This part closes the bottom of a small indoor robot's hull and carries drives, battery and boards. We need five a year. x runs forward and y left from the mast's axis.

- Side walls, 5 mm thick, inner faces y = ±173: slots 24.5 mm long at x = -132, -62, 14; 4.5 mm holes at x = -100, -23. Their level lower edges end at x = -159. A front panel starts at x = 38.
- Cross walls, 5 mm thick, at x = -51.5 and -151.5: 30 mm tabs at y = ±40, M4 nuts at y = ±82.
- Motor brackets, M4 threads: x = 7, 25; y = ±138, ±152. Each wheel pushes up 110 N at y = ±193.
- Boards, M3: x = -141, -67; y = ±88, ±158.
- Regulator, M4: (0, -79), (0, -21).
- Battery, 2.5 kg, 151 mm across, centred at x = -116.5, with a 20 mm strap.
- A key reaches the mast's end screw from below.

Nearly everything here is a hole in a flat plate, so it is laser-cut from 5 mm ABS, which also insulates the boards. The 4.5 and 3.4 mm screw holes are drilled afterwards.

The plate runs from x = -159 to 35 and fills the 346 mm between the side walls. Three 24 mm tabs on each side pass through the walls' slots and carry the load. Between them, T-shaped slots hold M4 nuts for the walls' screws.

The walls hold the floor down 23.5 mm outside the motor brackets' outer screws, so there it bends with 110 x 23.5 = 2.6 N m. Over about 75 mm of sound width beside the motor holes that is 8 MPa, low for ABS.

The cross walls' tabs drop into 30.5 x 5.5 mm slots. Two 22 x 5 mm slots at the battery's ends pass the strap underneath. A 14 mm hole under the mast lets the key through.

CAD program (CadQuery, mm):

```python
"""Floor."""

import cadquery as cq

CLEAR = {2: 2.3, 2.2: 2.5, 2.5: 2.8, 3: 3.4, 4: 4.5, 6: 6.6}  # clearance holes
SHEET = 5
TAB_PLAY = 0.5
HULL_HALF = 173
DECK_TAB = 30
FLOOR_TAB_Y, FLOOR_BOLT_Y = 40, 82
NUT_DEPTH, BOLT_DEPTH = 6, 13  # T-slots for M4, each nut held in by a dab of epoxy
MAST_BULKHEAD_X, BATTERY_BULKHEAD_X = -49, -149
PANELS = {
    "Floor": (-159, 35, [(-132, 24), (-62, 24), (14, 24)], [-100, -23]),
}
FLOOR_BOLTS = [(x - SHEET / 2, s * FLOOR_BOLT_Y) for x in (MAST_BULKHEAD_X, BATTERY_BULKHEAD_X) for s in (-1, 1)]  # hang the floor from the bulkheads
AXLE_X = 16
MOTOR_Y = 165
MOTOR_FOOT_BOLTS = [(x, y) for x in (-9, 9) for y in (-13, -27)]
BATTERY = (65, 151, 94)
BATTERY_X = BATTERY_BULKHEAD_X + BATTERY[0] / 2
BATTERY_STRAP = 20
BOARD = (84, 80)
BOARD_INSET = 5
BOARD_X = -104
BOARD_Y = 123
BOARD_HOLES = [(i * (BOARD[0] / 2 - BOARD_INSET), k * (BOARD[1] / 2 - BOARD_INSET)) for i in (-1, 1) for k in (-1, 1)]
REGULATOR = (32, 42, 18)
REGULATOR_AT = (0, -50)
EAR = 8


def t_slots(sheet, slots):
    """Slots for an M4 screw and its nut, each running into the sheet from (x, y) on its edge at an angle."""
    low = (False, True, False)
    bolt = cq.Workplane("XY").box(BOLT_DEPTH, 4.4, SHEET, centered=low)
    nut = cq.Workplane("XY").box(3.5, 7.2, SHEET, centered=low).translate((NUT_DEPTH, 0, 0))
    slot = bolt.union(nut)
    for x, y, angle in slots:
        sheet = sheet.cut(slot.rotate((0, 0, 0), (0, 0, 1), angle).translate((x, y, 0)))
    return sheet


def panel_outline(name):
    start, end, tabs, bolts = PANELS[name]
    outline = cq.Workplane("XY").moveTo((start + end) / 2, 0).rect(end - start, 2 * HULL_HALF).extrude(SHEET)
    for middle, width in tabs:
        outline = outline.union(
            cq.Workplane("XY").moveTo(middle, 0).rect(width, 2 * (HULL_HALF + SHEET)).extrude(SHEET)
        )
    return t_slots(outline, [(bolt, side * HULL_HALF, -90 * side) for side in (-1, 1) for bolt in bolts])


FLOOR_BOARD_BOLTS = [(BOARD_X + x, side * BOARD_Y + y) for side in (-1, 1) for x, y in BOARD_HOLES]
FLOOR_MOTOR_BOLTS = [(AXLE_X + x, side * (MOTOR_Y + y)) for side in (-1, 1) for x, y in MOTOR_FOOT_BOLTS]
REGULATOR_BOLTS = [(REGULATOR_AT[0], REGULATOR_AT[1] + side * (REGULATOR[1] / 2 + EAR)) for side in (-1, 1)]
TAB_SLOTS = [(x - SHEET / 2, side * FLOOR_TAB_Y) for side in (-1, 1) for x in (MAST_BULKHEAD_X, BATTERY_BULKHEAD_X)]

strap_slots = (
    cq.Workplane("XY")
    .pushPoints([(BATTERY_X, side * (BATTERY[1] + SHEET) / 2) for side in (-1, 1)])
    .rect(BATTERY_STRAP + 2, SHEET)
    .extrude(SHEET)
    .edges("|Z")
    .fillet(1)
)

floor = panel_outline("Floor").cut(strap_slots)
cuts = [
    cq.Workplane("XY").pushPoints(TAB_SLOTS).rect(SHEET + TAB_PLAY, DECK_TAB + TAB_PLAY).extrude(SHEET),
    cq.Workplane("XY").circle(14 / 2).extrude(SHEET),  # way to the mast's end screw
    cq.Workplane("XY")
    .pushPoints(FLOOR_MOTOR_BOLTS + REGULATOR_BOLTS + FLOOR_BOLTS)
    .circle(CLEAR[4] / 2)
    .extrude(SHEET),
    cq.Workplane("XY").pushPoints(FLOOR_BOARD_BOLTS).circle(CLEAR[3] / 2).extrude(SHEET),
]
for tool in cuts:
    floor = floor.cut(tool)

result = floor
```
